We need an upright for the front corner of a delivery robot's frame, 6,000 a year. It stands on a 3 mm deck and carries a 4 mm rail and a 2 mm leg on its head, 585 mm higher. Deck, rail and leg each have a 6.6 mm hole on the post's axis.

Take the centre of the foot as datum. Two compartment liners lie against a front face 10 mm ahead of the axis, with 4.5 mm holes at heights 57, 192, 422.5 and 557.5. A deck flange lies against an inner face 10 mm inboard of the axis, with a 5.5 mm hole at 354.5. There is room for 12 mm outboard of the axis and 20 mm behind it.

The post carries 300 N down on a sill and 25 N sideways at its head. It works indoors, dry.

Two flat faces at right angles, fixings at both ends and five more along the length suit a square extrusion that is only sawn, drilled and tapped. I take a 20 x 20 mm profile in 6063-T6, cut to 585 mm.

Its section has a 5 mm port in the middle and four small hollows near the corners. The port is the right core for M6, tapped 18 mm deep at each end. The cross between the hollows leaves 7.5 mm of solid metal from each face to the port, so M4 and M5 threads hold without inserts. A plain tube with a 2 mm wall would give an M5 screw barely two and a half turns. The cross holes run right through, four M4 from the front and one M5 from the side.

As a free cantilever, 25 N at the head gives 25 x 585 = 14.6 N m. Over a section modulus of about 1,090 mm³ that is 13 MPa, with 2.2 mm of sway before the rail helps.

CAD program (OpenSCAD, mm):

```openscad
// Front post.

$fn = 96;
eps = 0.01;

SIDES = [-1, 1];
BAND_Z = 589;
DECK_THICK = 3;
LOWER_DECK_Z = 247;
MIDDLE_DECK_Z = BAND_Z - DECK_THICK / 2;
FLANGE_HOLE = 17;
POST = 20;
POST_TOP = 835;
POST_THREAD = 18;
BAY_Z = [407, 772.5];
BAY_EAR_Z = [-100, 35];

JAMB_Z = [for (z = BAY_Z, ear = BAY_EAR_Z) z + ear];
DECK_SCREW_Z = [LOWER_DECK_Z + FLANGE_HOLE, MIDDLE_DECK_Z + FLANGE_HOLE];

module rounded_square(size, r) {
    offset(r) offset(delta = -r) square(size, center = true);
}

// 20 x 20 profile: a tube, a cross that takes the side threads, and a port for M6.
module post_section() {
    difference() {
        rounded_square(POST, 1.5);
        circle(d = 5);
        for (i = SIDES, j = SIDES)
            translate([i * 6, j * 6]) rounded_square(4, 1);
    }
}

// from_front and from_side list the cross threads as [diameter, z].
module post(low, top, ends, from_front = [], from_side = []) {
    difference() {
        linear_extrude(top - low) post_section();
        for (end = ends)
            translate([0, 0, end > 0 ? top - low - POST_THREAD : -eps])
                cylinder(d = 6, h = POST_THREAD + eps);
        for (thread = from_front)
            translate([0, 0, thread[1] - low]) rotate([90, 0, 0])
                cylinder(d = thread[0], h = 2 * POST, center = true);
        for (thread = from_side)
            translate([0, 0, thread[1] - low]) rotate([90, 0, 90])
                cylinder(d = thread[0], h = 2 * POST, center = true);
    }
}

post(LOWER_DECK_Z + DECK_THICK, POST_TOP, SIDES,
     from_front = [for (z = JAMB_Z) [4, z]],
     from_side = [[5, DECK_SCREW_Z[1]]]);
```
